- Stops a robot's wafer hands just past 180° of yaw either way, before their lines are overtwisted. It swings on a pivot in the hands' housing.
- Datum: the pivot's axis and the housing face under the part. The wrist axis lies at x = 40 mm.
- Pivot: 6.5 mm shoulder screw, its head 12 mm above the face. A wave washer goes under the head, 1.1 mm high when free, 0.5 mm flat.
- Yaw pulley: a groove 10 mm wide at 19.5 mm radius, from -0.5 to 3 mm high, whose half-round ends, with a web 2.5 mm thick between them, push the part aside. The rim, 30 mm in radius, rises to 5.5 mm; the shaft nut, 14 mm in radius, to 7 mm.
- Buffer: a 16 mm sleeve on a 6 mm pin, in a well 17.5 mm long in x and 23.1 mm across, centred at x = -16.6 mm.
- Load: 1.8 J into 900 N/mm, √(2 x 1.8 x 900,000) = 1,800 N at the buffer.
- 150 a year.

This is a two-armed lever: a peg in the pulley's groove at one end, the buffer's pin at the other. The peg stands 22 mm from the pivot and the pin 17 mm. The buffer meets its well with the dog 12° over, then gives 1,800 / 900 = 2 mm, which takes the dog to 19°. By then the peg has slid outward round the groove's half-round end, whose push passes only 7.3 mm from the pivot, so the buffer's 1.8 kN becomes 1.8 x 17 / 7.3 = 4.2 kN at the peg.

The 6 mm peg and the nose that carries it set the material. The groove's wall meets the peg's lowest 3 mm, on average 4.5 mm from the root, which gives 4,200 x 4.5 / (π x 6³ / 32) = 890 MPa. Even 7075 yields at about 500 MPa, so as drawn the peg bends when the hands hit the stop at full speed. Before any are made, the pulley's groove must get square ends, with corners of 2 mm radius, so that the 2.5 mm web between them has parallel sides; I ask the pulley's designer for them. The peg then bears on the web's flat side, clear of those corners, so the dog keeps its shape. The stop stays at the same yaw, and the web's push then passes 19.5 mm from the pivot: 1.8 x 17 / 19.5 = 1.6 kN, or 340 MPa in the peg. The same push, 7.1 mm below the middle of the nose, twists it where it is 7.7 mm wide and 5.2 mm thick: 1,600 x 7.1 / (0.23 x 7.7 x 5.2²) = 237 MPa of shear, where 7075 bears about 290 MPa. That would bend 6061, so I use 7075. Peg and lever are milled from one piece of plate.

The nose is stepped up 6 mm and clears the pulley's rim by 0.5 mm. Its tip ends 14.5 mm from the wrist axis, just short of the nut. The body is 11.2 mm thick, which leaves 0.8 mm for the wave washer, so the dog is held down but can swing. Hard anodising protects the peg and the pivot's bore.

The part in FreeCAD (millimetres):

```python
"""Yaw dog. Reaches over the yaw pulley's rim; it keeps the hands from being wound past the twist that their lines bear."""

import math
import FreeCAD as App
import Part
from FreeCAD import Vector

PRESS = 0.02
YAW_DOG_L = 22
YAW_DOG_TAIL = 17
YAW_DOG_W = 12
YAW_DOG_T = 11.2
YAW_PEG = 6
YAW_DOG_NOSE = 7
YAW_DOG_STEP = (7.5, 6)
YAW_BUFFER_PIN = (6, 20)
DOG_PIVOT = (6.5, 16, 9.5)


def block(x0, x1, y0, y1, z0, z1):
    return Part.makeBox(x1 - x0, y1 - y0, z1 - z0, Vector(x0, y0, z0))


def disc(d, z0, z1, x=0):
    return Part.makeCylinder(d / 2, z1 - z0, Vector(x, 0, z0))


def rim(x, radius, angle):
    """The point at an angle on a circle about (x, 0)."""
    return Vector(x + radius * math.cos(angle), radius * math.sin(angle), 0)


def line(start, end):
    return Part.LineSegment(start, end).toShape()


def arc(start, middle, end):
    return Part.Arc(start, middle, end).toShape()


def outline():
    """The straight tail, and the flanks that narrow tangentially from the pivot to the nose."""
    r = YAW_DOG_W / 2
    nose = YAW_DOG_NOSE / 2
    angle = math.acos((r - nose) / YAW_DOG_L)
    middle = (angle + math.pi / 2) / 2
    tail_low, tail_high = Vector(-YAW_DOG_TAIL, -r, 0), Vector(-YAW_DOG_TAIL, r, 0)
    low, high = Vector(0, -r, 0), Vector(0, r, 0)
    return Part.Wire([
        line(tail_low, low),
        arc(low, rim(0, r, -middle), rim(0, r, -angle)),
        line(rim(0, r, -angle), rim(YAW_DOG_L, nose, -angle)),
        arc(rim(YAW_DOG_L, nose, -angle), rim(YAW_DOG_L, nose, 0), rim(YAW_DOG_L, nose, angle)),
        line(rim(YAW_DOG_L, nose, angle), rim(0, r, angle)),
        arc(rim(0, r, angle), rim(0, r, middle), high),
        line(high, tail_high),
        arc(tail_high, Vector(-YAW_DOG_TAIL - r, 0, 0), tail_low),
    ])


part = Part.Face(outline()).extrude(Vector(0, 0, YAW_DOG_T))
part = part.cut(block(YAW_DOG_STEP[0], 2 * YAW_DOG_L, -YAW_DOG_W, YAW_DOG_W, 0, YAW_DOG_STEP[1]))
part = part.fuse(disc(YAW_PEG, 0, YAW_DOG_STEP[1], YAW_DOG_L)).removeSplitter()
part = part.cut(disc(DOG_PIVOT[0], -1, YAW_DOG_T + 1))
part = part.cut(disc(YAW_BUFFER_PIN[0] - PRESS, -1, YAW_DOG_T + 1, -YAW_DOG_TAIL))

result = part
Part.show(result)
```
